This is the right-hand wall of the warm chamber in a benchtop microplate reader. It also holds up one side of the bench that carries the reading optics.

Measure y rearward from the chamber's front end and z up from the deck's top face. The deck is 6.35 mm thick, with 8 mm of foam glued beneath, and butts against the wall's inner face from y 0 to 424. A roof sheet lies on the wall at z 61.2. Above it come an insulating strip and the bench. M3 screws pass down through all three, 3.2 mm outboard of the inner face, at y 30, 200 and 390, and reach 9 mm below the roof. Flat panels cover both ends, with 3.4 mm holes at z -1.3 and 43.7.

Bench and optics weigh about 5.5 kg, half of it on this wall. The chamber is dark and reaches 55 °C. We need 400 a year.

Half of 5.5 kg is 27 N. Spread over a section of 424 x 6.35 mm that is 0.01 MPa, so strength doesn't set the thickness. The threads do: bench and end panels all screw into the wall's edges, and an M3 thread in 6.35 mm plate keeps 1.7 mm of metal on each side.

The wall is a plain rectangle, 424 x 74.5 mm, laser-cut from 6061 plate and then drilled and tapped. Three threads stand in the top edge and two in each end. Three 3.4 mm holes let screws into the deck's edge at half its thickness, at the same y as the bench screws. A plain blank without these ten holes would leave the deck, the bench and both end panels with nothing to screw to. The M3 threads stand at half the wall's thickness, 10 mm deep in the top edge at y 30, 200 and 390, where the bench screws reach 9 mm, and 7.5 mm deep in each end at z -1.3 and 43.7. The three 3.4 mm holes go through the wall at z -3.2. The program draws each thread as its 2.5 mm tapping hole, drilled 1.5 mm deeper than the thread.

The lower edge runs 7 mm below the deck's underside, so it also covers most of the foam's edge. Black anodising keeps the inner face from reflecting stray light into the measurement.

CAD program (CadQuery, mm):

```python
"""Right wall, drawn flat, with its M3 threads as tapping holes.

x is the brief's y less 200, y is the brief's z plus 161.3,
and z runs outward from the wall's inner face.
"""

import cadquery as cq

PLATE = 6.35
SHEET = 1.52
BREAK_T = 8
BENCH_Z = 232
CHAMBER_FRONT = -200
CHAMBER_REAR = 224
ROOF_Z = BENCH_Z - BREAK_T - SHEET
WALL_Z = 148
DECK_Z = 154.95
WALL_SCREWS_Y = (-170, 0, 190)
END_SCREWS_Z = (160, 205)
CLEARANCE = 3.4
TAP_DRILL = 2.5
DRILL_EXTRA = 1.5  # below the full thread

result = cq.Workplane("XY", origin=(CHAMBER_FRONT, WALL_Z, 0)).box(
    CHAMBER_REAR - CHAMBER_FRONT, ROOF_Z - WALL_Z, PLATE, centered=False
)

# Clearance holes for the screws into the deck's edge
result = result.cut(
    cq.Workplane("XY")
    .pushPoints([(y, DECK_Z + PLATE / 2) for y in WALL_SCREWS_Y])
    .circle(CLEARANCE / 2)
    .extrude(PLATE)
)

# Top edge: M3, 10 deep, for the bench screws
result = result.cut(
    cq.Workplane("XZ", origin=(0, ROOF_Z, PLATE / 2))
    .pushPoints([(y, 0) for y in WALL_SCREWS_Y])
    .circle(TAP_DRILL / 2)
    .extrude(10 + DRILL_EXTRA)
)

# Both ends: M3, 7.5 deep, for the end panels
for end, inward in ((CHAMBER_FRONT, 1), (CHAMBER_REAR, -1)):
    result = result.cut(
        cq.Workplane("YZ", origin=(end, 0, PLATE / 2))
        .pushPoints([(z, 0) for z in END_SCREWS_Z])
        .circle(TAP_DRILL / 2)
        .extrude(inward * (7.5 + DRILL_EXTRA))
    )
```
